Four feet carry a 3.6 kg aircraft on the ground, one on each end of two skid tubes. Design the foot.

- The tube is 18 mm outside with a 0.8 mm wall, cut square. The foot may cover its last 22 mm.
- It touches the ground 9 mm inboard of the tube's end and holds the tube's axis 15 mm up.
- A joint at the tube's middle is 23 mm across and must stay off the ground at rest.
- A hard landing puts 53 N on one foot; it should soften the blow.
- The tube may meet the ground at any angle round its axis.
- It must stay on in flight, yet pull off by hand when worn.
- Sun, ozone, wet grass, 0 to 40 °C. 10,000 a year.

The foot has to grip, cushion and weather, so it is one round piece of moulded EPDM. Being round, it works at any angle of the tube.

The bore is 17.4 mm, 0.6 under the tube, and holds by stretch alone. The tube's end stops on a shoulder 22 mm in, and a rounded nose closes the foot beyond.

A bulb 30 mm across stands 9 mm inboard of the tube's end. It is hollow, with a wall of 2.5 mm at the widest point and 3.5 mm of space round the tube. It flattens by 1.5 mm before the solid rim at the mouth, 27 mm across, meets the ground too and keeps the 23 mm joint off it.

The hollow is an undercut, 25 mm across behind a 17.4 mm mouth. The rubber stretches 44% to strip off its core, well within what EPDM allows.

The part in OpenSCAD (millimetres):

```openscad
// Skid cap. z runs outward along the tube's axis from the cap's mouth; the tube's end stops at z = 22.

$fn = 96;

SKID_D = 18;
FOOT = [[0, 11.5], [0, 13.5], [2.5, 13.5], [3.5, 11.7], [8, 12], [13, 15], [19, 12.3], [25, 10], [30, 0]];  // skid cap: along, radius
FOOT_DEEP = 22;
FOOT_GRIP = 0.6;
FOOT_HOLLOW = [6, 20.5, 12.5];  // the bulb is hollow: from, to, radius
RIM_ROUND = 0.9;
STEPS = 32;  // facets along each span of the bulb's curve

function arc(centre, r, from, to, steps = 16) =
    [for (i = [0:steps]) let (a = from + (to - from) * i / steps) centre + r * [cos(a), sin(a)]];

function total(v) = abs(v[0]) + abs(v[1]);

// Settles the inner slopes of a cubic spline until its curvature is continuous; h: spans' lengths, d: their directions.
function settled(m, h, d, rounds = 50) =
    rounds == 0 ? m : settled([
        for (i = [0:len(m) - 1])
            i == 0 || i == len(m) - 1 ? m[i] :
            (3 * (h[i] * d[i - 1] + h[i - 1] * d[i]) - h[i] * m[i - 1] - h[i - 1] * m[i + 1])
                / (2 * (h[i - 1] + h[i]))
    ], h, d, rounds - 1);

// Slope, at the distance t, of the parabola through the first three points.
function parabola_slope(t, h, d) = d[0] + (d[1] - d[0]) * (2 * t - h[0]) / (h[0] + h[1]);

// A smooth curve through the points p, leaving along start and arriving along end.
// The parabola through its first three points sets how strongly both ends pull.
function spline(p, start, end) =
    let (
        n = len(p) - 1,
        h = [for (i = [0:n - 1]) norm(p[i + 1] - p[i])],
        d = [for (i = [0:n - 1]) (p[i + 1] - p[i]) / h[i]],
        length = h * [for (i = h) 1],
        guess = [
            for (i = [0:n])
                i == 0 ? start * total(parabola_slope(0, h, d)) / total(start) :
                i == n ? end * total(parabola_slope(length, h, d)) / total(end) :
                (d[i - 1] + d[i]) / 2
        ],
        m = settled(guess, h, d)
    )
    [
        for (i = [0:n - 1], k = [0:STEPS - 1])
            let (u = k / STEPS, v = 1 - u)
            p[i] * (1 + 2 * u) * v * v + p[i + 1] * u * u * (3 - 2 * u)
                + h[i] * (m[i] * u * v * v - m[i + 1] * u * u * v),
        p[n]
    ];

module skid_cap_bore() {
    bore = (SKID_D - FOOT_GRIP) / 2;
    start = FOOT_HOLLOW[0];
    end = FOOT_HOLLOW[1];
    hollow = FOOT_HOLLOW[2];
    middle = (start + end) / 2;
    polygon([
        [0, -20], [bore, -20], [bore, start],
        [hollow, middle - 1], [hollow, middle + 1],
        [bore, end], [bore, FOOT_DEEP], [bore - 1.5, FOOT_DEEP],
        [3, FOOT_DEEP + 4.5], [0, FOOT_DEEP + 5]
    ]);
}

module section() {
    rim = FOOT[2];
    neck = FOOT[3];
    bulb = [for (i = [3:len(FOOT) - 1]) [FOOT[i][1], FOOT[i][0]]];  // from the neck to the tip
    turn = atan2(rim[1] - neck[1], neck[0] - rim[0]);
    x = rim[1] - RIM_ROUND;
    polygon(concat(
        [[0, 0]],
        arc([x, RIM_ROUND], RIM_ROUND, -90, 0),
        arc([x, rim[0] - RIM_ROUND * tan(turn / 2)], RIM_ROUND, 0, turn),
        spline(bulb, [-0.2, 1], [-1, 0])
    ));
}

rotate_extrude()
    difference() {
        section();
        skid_cap_bore();
    }
```
